Background: the cover shuts the electronics at the back of a servo motor and cools them in still air of 40 °C. Depths run rearward from its main rim; x, y from the shaft axis; mm.

- Rim: on a gasket; steps back 2.4 between x −17.3 and −26.6.
- M3 screws at (12.2, ±26) into threads 7.2 in front of the rim, and at (−40, ±21).
- Power board: rear face at 16.9, M2.5 screws at (−31.2, ±16.3), (10.8, −12.9), (16, 16).
- Six MOSFETs, 1.2 W in all, 1 high, in a row at x −12.5, y ±18; a 1 mm pad on them, 8 × 37, pressed to 0.75.
- Capacitor 12.5 × 20 along y, axis at x −42.1, depth 18.2, y −9.3 to 10.7.
- Micro-USB at (19.6, 4.1), ending at 22.3; status light at (6.4, 7).
- Dowels, 2.5, at (−2.4, −21), (−24.4, 17.5), ending at 19.7.
- Room: 40 deep, 70 wide, 60 from the axis toward −x.
- 20,000 a year.

The cover is both lid and heat sink. Die-cast in A380, it gets its cooling pins from the same shot, with no second part or joint to pay for.

The floor is 2 mm thick and lies 18.8 mm deep. Under the MOSFETs a raised patch is milled to 18.65 mm, which presses the pad to 0.75 mm. The board's bosses are milled too, so both heights come from one setup.

There are 71 pins, up to 9.4 mm tall, tapering from 3.1 to 1.8 mm with 4° of draft so that they leave the die. They add some 40 cm² of surface. Over the capacitor the floor drops into a deeper pocket, so the rest of the cover stays shallow.

The screws sit deep in open flutes of the wall, which keeps them short. A collar forms a well around the USB socket for a lead or a plug. The dowels end in blind holes drilled into pin roots, where the metal is thick enough.

CAD program (build123d, mm):

```python
"""Cover. z runs forward along the shaft; the main rim lies at z = -54.4, and depths count from there toward -z."""

import math
from functools import cache
from build123d import *

PLATE_RIM, GASKET_GAP = -52, 2.4
COVER_RIM = PLATE_RIM - GASKET_GAP
SHELF_STEP, RAMP_X = 2.4, (-26.6, -17.3)  # the gasket's joint steps back over a ramp
COVER_BACK, PIN_TIP = -75.2, -84.6
AXIS_HEIGHT = 29.6
STOCK = 0.3
WALL = 2
ROOT_R = 0.6
M3, M25 = (3, 0.5, 3.4), (2.5, 0.45, 2.8)
DRILL_POINT = 140
PORT_A, PORT_B = 12.2, 26  # the eight screw lobes of the body lie at (+-A, +-B) and (+-B, +-A)
PLATE_SCREWS = [(-PORT_A, -PORT_B), (PORT_B, -PORT_A), (PORT_B, PORT_A), (-PORT_A, PORT_B)]
COVER_SCREWS = [(PORT_A, -PORT_B), (PORT_A, PORT_B)]
SHELF_X, SHELF_Y = -40, 21
SHELF_SCREWS = [(SHELF_X, -SHELF_Y), (SHELF_X, SHELF_Y)]
COVER_SEAT = -61.1
SHELF_SEAT = -62.3
SMALL_THREAD = 5
LOBED_OCTANT = [(9.3, -29.1, 2), (10.8, -AXIS_HEIGHT, 3), (15.2, -AXIS_HEIGHT, 2.9), (15.7, -26.3, 0.9), (20.8, -20.8, 6)]
SHELF_HALF = [(-53.2, 0, 60), (-50.2, -25, 10), (-30.6, -25, 2), (-28.4, -25.9, 2.5), (-26.3, -25.2, 1.5), (-15.9, -25.3, 1.2),
              (-15, -AXIS_HEIGHT, 2.9), (-10.8, -AXIS_HEIGHT, 3), (-9.3, -29.1, 2)]
ROOM_SHELF = [(-51, 0, 60), (-49.2, -15.7, 2.5), (-34.6, -15.7, 5), (-34.6, -23, 1.6)]
LAND_HALF = [(-7.3, -21, 4.6), (-7.1, -27, 1.4), (6.6, -27, 1.6), (7.5, -20.7, 4), (18.1, -20.7, 3), (21, -17.8, 3), (21, -7.3, 4.6), (27, -7.1, 1.4)]
ROOM_SIDE = [(-18.5, -23.1, 1.5), (-16.5, -21, 3), *LAND_HALF]
ROOM_HALF = [*ROOM_SHELF, *ROOM_SIDE]
POST_D = 5.6
COVER_DRAFT, ROOM_DRAFT, FLUTE_W, EDGE_R, BACK_EDGE_R = 0.9, 1.4, 7, 0.5, 0.4
COVER_FLOOR = COVER_BACK + WALL
POCKET_X, POCKET_BACK, RIDGE_X, RIDGE_BACK = -33.7, -81.5, -43, -82.4
STEP_X, STEP_HALF, STEP_BACK = -22.3, 15.6, -78.7
POWER_BOSSES, EJECTOR_BOSS, BOSS_D = [(-31.2, -16.3), (10.8, -12.9), (16, 16), (-31.2, 16.3)], (21, -8.2), 6
LUG_CORE_D, LUG_CORE_L, LUG_CORE_IN = 4.4, 14, 0.5  # cores out the wall behind each plate screw
PIN_D, PIN_DRAFT, PIN_X0, PIN_PITCH_X, PIN_PITCH_Y = 3.1, 4, -28.8, 4.4, 7
PIN_ROWS = [(-3, 3), (-2.5, 2.5), (-3, 3), (-2.5, 2.5), (-3, 3), (-3.5, 3.5), (-3, 3), (-3.5, 3.5), (-3, 3), (-2.5, 2.5), (-2, -1), None, (-2, -2)]  # first and last pin of each column
PIN_WEBS = [((0, -2), (1, -2.5)), ((7, -2.5), (8, -3))]  # pins (column, row) that a thin web ties together
USB_AT, COLLAR_SIZE, COLLAR_BACK, WELL_SIZE, USB_WINDOW = (19.6, 4.1), (12.4, 16), -82.5, (8.6, 12.2), (4.2, 9.4)  # well for a micro-B plug
PLUG_TAB = (4, 3.6, 1.5)
LIGHT_AT = (PIN_X0 + 8 * PIN_PITCH_X, PIN_PITCH_Y)
LIGHT_D = 3
LIGHT_SEAT, LIGHT_SEAT_D = COVER_FLOOR - 0.6, 6
BOARD_T = 1.6
CONTROL_FRONT = -58.1
SOCKET_H = 7.1
PIN_BASE_H = 2.5
STACK_PLAY = 0.4  # the cover seats before the sockets bottom on their headers
CONTROL_REAR = CONTROL_FRONT - BOARD_T
POWER_FRONT = CONTROL_REAR - SOCKET_H - STACK_PLAY - PIN_BASE_H
POWER_REAR = POWER_FRONT - BOARD_T
GUIDE_PIN = (2.5, 22)
GUIDE_DEPTH = 6
GUIDE_RELIEF = LIGHT_D + 0.1
GUIDES = [(PIN_X0 + column * PIN_PITCH_X, row * PIN_PITCH_Y) for column, row in ((6, -3), (1, 2.5))]  # each ends in the root of a cooling pin
GUIDE_TIP = CONTROL_FRONT + GUIDE_DEPTH - GUIDE_PIN[1]
RELIEF_FLOOR = GUIDE_TIP - 0.1
FET_X = -12.5
FET_SIZE = (6, 5, 1)
PAD_SIZE, PAD_T, PAD_SQUEEZE = (8, 37), 1, 0.25
PLATEAU = POWER_REAR - FET_SIZE[2] - PAD_T + PAD_SQUEEZE


def mirrored(half):
    """The whole outline from its half below the x axis."""
    return [*half, *((x, -y, r) for x, y, r in reversed(half) if y)]


def quadrant(octant):
    """An eighth of an outline and its mirror image about the diagonal."""
    return [*octant, *((-y, -x, r) for x, y, r in reversed(octant) if x != -y)]


def turned(corners, angle, at=(0, 0)):
    c, s = math.cos(math.radians(angle)), math.sin(math.radians(angle))
    return [(at[0] + x * c - y * s, at[1] + x * s + y * c, r) for x, y, r in corners]


def oblong(x0, x1, y0, y1, r):
    return [(x0, y0, r), (x1, y0, r), (x1, y1, r), (x0, y1, r)]


def centred(at, size, r):
    return oblong(at[0] - size[0] / 2, at[0] + size[0] / 2, at[1] - size[1] / 2, at[1] + size[1] / 2, r)


def tie(start, end, width, round_ends=False):
    """The outline of a web between two places, or of a boss round both."""
    past = width / 2 if round_ends else 0
    bar = oblong(-past, math.dist(start, end) + past, -width / 2, width / 2, max(past - 0.1, 0))
    return turned(bar, math.degrees(math.atan2(end[1] - start[1], end[0] - start[0])), start)


def profile(corners, grow=0, z=0):
    """A polygon with rounded corners (x, y, radius), listed anticlockwise, grown by so much all round."""
    points, bends = [Vector(x, y, z) for x, y, _ in corners], []
    for k, (_, _, r) in enumerate(corners):
        before, after = (points[k] - points[k - 1]).normalized(), (points[(k + 1) % len(points)] - points[k]).normalized()
        turn = math.atan2(before.cross(after).Z, before.dot(after))
        corner = points[k] + (before + after).cross(Vector(0, 0, 1)) * (grow / (1 + math.cos(turn)))
        reach = r and max(r + (grow if turn > 0 else -grow), 0.1) * math.tan(abs(turn) / 2)
        bends.append((corner - before * reach, before, corner + after * reach))
    edges = []
    for (start, way, end), (following, _, _) in zip(bends, bends[1:] + bends[:1]):
        if (end - start).length > 1e-6:
            edges.append(Edge.make_tangent_arc(start, way, end))
        edges.append(Edge.make_line(end, following))
    return Face(Wire(edges))


def drafted(corners, z0, z1, draft, grow=0, round_end=0):
    """A prism that has the outline at z0 and narrows by the draft toward z1, where its edge may be rounded."""
    shrink = abs(z1 - z0) * math.tan(math.radians(draft))
    prism = Solid.make_loft([profile(corners, grow, z0).outer_wire(), profile(corners, grow - shrink, z1).outer_wire()], ruled=True)
    return prism.fillet(round_end, prism.faces().sort_by(Axis.Z)[-1 if z1 > z0 else 0].edges()) if round_end else prism


def peg(at, d, z0, z1, draft, round_end=0):
    """A round boss or core pin of diameter d at z0 that narrows by the draft toward z1."""
    length = abs(z1 - z0)
    cone = Solid.make_cone(d / 2, d / 2 - length * math.tan(math.radians(draft)), length, Plane((*at, z0), z_dir=(0, 0, z1 - z0)))
    return cone.fillet(round_end, cone.faces().sort_by(Axis.Z)[-1 if z1 > z0 else 0].edges()) if round_end else cone


def stud(at, d, z0, z1, draft, round_end=0):
    """A peg that blends into the face at z0, on a foot that is sunk in that face."""
    post = peg(at, d, z0, z1, draft, round_end) + peg(at, d + 2 * ROOT_R + 0.4, z0, z0 - math.copysign(0.1, z1 - z0), 3)
    return post.fillet(ROOT_R, [edge for edge in post.edges().filter_by(GeomType.CIRCLE) if abs(edge.radius - d / 2) < 1e-4 and edge.is_closed])


def lathed(points, at=(0, 0)):
    """A solid of revolution from its half section (radius, z)."""
    section = Face(Wire.make_polygon([(at[0] + r, at[1], z) for r, z in points]))
    return Solid.revolve(section, 360, Axis((*at, 0), (0, 0, 1)))


def bore(at, d, z0, z1):
    return lathed([(0, z0), (d / 2, z0), (d / 2, z1), (0, z1)], at)


def drilled_depth(screw, thread):
    """How deep the tap drill's full diameter goes."""
    return thread + 2 * screw[1]


def drill_point(d):
    return d / 2 / math.tan(math.radians(DRILL_POINT / 2))


def tapped(at, screw, z, way, thread):
    """A blind tapped hole from the face at z, with the tap drill's run-on and point."""
    r, core, deep = screw[0] / 2, (screw[0] - screw[1]) / 2, drilled_depth(screw, thread)
    point = drill_point(2 * core)
    return lathed([(radius, z + way * depth) for radius, depth in [(0, 0), (r, 0), (r, thread), (core, thread), (core, deep), (0, deep + point)]], at)


def behind_joint(z):
    """All that lies behind the stepped joint whose main level is z."""
    line = [(-90, z - SHELF_STEP, 0), (-90, -130, 0), (70, -130, 0), (70, z, 0), (RAMP_X[1], z, 10), (RAMP_X[0], z - SHELF_STEP, 10)]
    return Solid.extrude(Plane.XZ.offset(-70) * profile(line), (0, -140, 0))


RIM = mirrored([*SHELF_HALF, *quadrant(LOBED_OCTANT)])
ROOM = mirrored(ROOM_HALF)


def pin_at(column, row):
    return PIN_X0 + column * PIN_PITCH_X, row * PIN_PITCH_Y


def pin_places():
    places = [pin_at(column, rows[0] + k) for column, rows in enumerate(PIN_ROWS) if rows for k in range(round(rows[1] - rows[0]) + 1)]
    return [at for at in places if math.dist(at, LIGHT_AT) > 1]


def flutes():
    """The round recesses in which the cover's screws sit; each narrows toward its seat."""
    w, back, cutters = FLUTE_W / 2, RIDGE_BACK - 1, []
    side = [(-w - 3, -4.2, 0), (w + 5, -4.2, 0), (w + 5, 0.4, 0), (w, 0, 0.6), (w, w, w - 0.8), (-w, w, w - 0.05), (-w, -2.9, 1.1)]
    shelf = [(-12, -6, 0), (w + 3, -6, 0), (w + 3, -4.6, 0), (w + 0.6, -3.7, 1.2), (w, w, w - 0.05), (-w - 0.1, w, w - 0.4), (-w - 0.6, -1.7, 2.2), (-w - 3.9, -1.7, 2.4), (-12, 1.6, 0)]
    for corners, at, seat in ((side, COVER_SCREWS[0], COVER_SEAT), (shelf, SHELF_SCREWS[0], SHELF_SEAT)):
        cutter = drafted(turned(corners, 0, at), seat, back, -COVER_DRAFT)
        cutters += [cutter, cutter.mirror(Plane.XZ)]
    return cutters


def lug_cores():
    places = [Vector(at) - Vector(at).normalized() * LUG_CORE_IN for at in PLATE_SCREWS]
    return [peg((p.X, p.Y), LUG_CORE_D, COVER_RIM + 0.1, COVER_RIM - LUG_CORE_L, 2.5, round_end=0.8) for p in places]


def usb_well():
    return drafted(centred(USB_AT, WELL_SIZE, 2), COVER_BACK, COLLAR_BACK - 1, -2)


@cache
def cast_cover():
    """The cover as it leaves the die."""
    rim = COVER_RIM + 0.5
    with BuildPart() as shell:
        add(drafted(RIM, rim, RIDGE_BACK, COVER_DRAFT, round_end=1.2))
        add(behind_joint(COVER_RIM), mode=Mode.INTERSECT)
        add(drafted(oblong(RIDGE_X, 60, -40, 40, 0), RIDGE_BACK - 1, POCKET_BACK, 20), mode=Mode.SUBTRACT)
        beside_pocket = mirrored([(POCKET_X, -17.2, 3), (POCKET_X - 5, -17.2, 0), (POCKET_X - 5, -40, 0), (60, -40, 0)])
        add(drafted(beside_pocket, COVER_BACK, RIDGE_BACK - 1, -2), mode=Mode.SUBTRACT)
        back = shell.faces().filter_by(Axis.Z).filter_by_position(Axis.Z, COVER_BACK - 0.1, COVER_BACK + 0.1)[0]
        fillet([edge for edge in back.edges() if abs(edge.center().Y) > SHELF_Y + 2 or edge.center().X > 0], BACK_EDGE_R)
        add(flutes(), mode=Mode.SUBTRACT)
    with BuildPart() as room:
        add(drafted(ROOM, rim, COVER_FLOOR, ROOM_DRAFT, round_end=0.8))
        for x1, half, floor in ((POCKET_X - WALL + 0.2, 15.1, POCKET_BACK + WALL), (STEP_X - WALL, 12.9, STEP_BACK + WALL)):
            add(drafted(mirrored([(-50.2, 0, 60), (-48.5, -half, 1.5), (x1, -half, 1.5)]), COVER_FLOOR + 1, floor, 2, round_end=0.8))
        add(drafted(centred((FET_X, 0), (PAD_SIZE[0] + 2, PAD_SIZE[1] + 2), 1.5), COVER_FLOOR - 0.1, PLATEAU + STOCK, 20), mode=Mode.SUBTRACT)
        add([peg(at, POST_D, COVER_FLOOR - 0.1, POWER_REAR + STOCK, 3) for at in POWER_BOSSES], mode=Mode.SUBTRACT)
    with BuildPart() as cover:
        add(shell.part)
        add(drafted(oblong(POCKET_X - 3, STEP_X, -STEP_HALF, STEP_HALF, 2), COVER_BACK, STEP_BACK, 2, round_end=EDGE_R))
        add([stud(at, BOSS_D, COVER_BACK, STEP_BACK - 0.2, 3, round_end=0.7) for at in [*POWER_BOSSES, EJECTOR_BOSS]])
        add(drafted(centred(USB_AT, COLLAR_SIZE, 3), COVER_BACK, COLLAR_BACK, 2))
        add(usb_well(), mode=Mode.SUBTRACT)
        tab_notch = centred((USB_AT[0], USB_AT[1] + COLLAR_SIZE[1] / 2), (PLUG_TAB[0] + 0.6, 6), 0)
        add(drafted(tab_notch, COLLAR_BACK + PLUG_TAB[2], COLLAR_BACK - 1, -5), mode=Mode.SUBTRACT)
        add([(peg if x < STEP_X and abs(y) < STEP_HALF else stud)((x, y), PIN_D, COVER_BACK, PIN_TIP, PIN_DRAFT, round_end=0.6) for x, y in pin_places()])
        add([drafted(tie(pin_at(*first), pin_at(*second), 2.2), COVER_BACK, PIN_TIP + 0.3, 3) for first, second in PIN_WEBS])
        add(lug_cores(), mode=Mode.SUBTRACT)
        add(room.part, mode=Mode.SUBTRACT)
        add(drafted(centred(USB_AT, USB_WINDOW, 1), COVER_FLOOR + 0.5, COVER_BACK - 0.5, 3), mode=Mode.SUBTRACT)
    return cover.part


with BuildPart() as cover:
    add(cast_cover())
    add(drafted(centred((FET_X, 0), (PAD_SIZE[0] + 3, PAD_SIZE[1] + 3), 0), PLATEAU, PLATEAU + 1, 0), mode=Mode.SUBTRACT)
    add([bore(at, POST_D, POWER_REAR, POWER_REAR + 1) for at in POWER_BOSSES], mode=Mode.SUBTRACT)
    add([tapped(at, M25, POWER_REAR, -1, SMALL_THREAD) for at in POWER_BOSSES], mode=Mode.SUBTRACT)
    add([bore(at, M3[2], COVER_RIM, SHELF_SEAT - 1) for at in COVER_SCREWS + SHELF_SCREWS], mode=Mode.SUBTRACT)
    add(bore(LIGHT_AT, LIGHT_SEAT_D, COVER_FLOOR, LIGHT_SEAT), mode=Mode.SUBTRACT)
    add(bore(LIGHT_AT, LIGHT_D + 0.1, LIGHT_SEAT, COVER_BACK), mode=Mode.SUBTRACT)
    relief = [(0, COVER_FLOOR), (GUIDE_RELIEF / 2, COVER_FLOOR), (GUIDE_RELIEF / 2, RELIEF_FLOOR), (0, RELIEF_FLOOR - drill_point(GUIDE_RELIEF))]
    add([lathed(relief, at) for at in GUIDES], mode=Mode.SUBTRACT)

result = cover.part
```
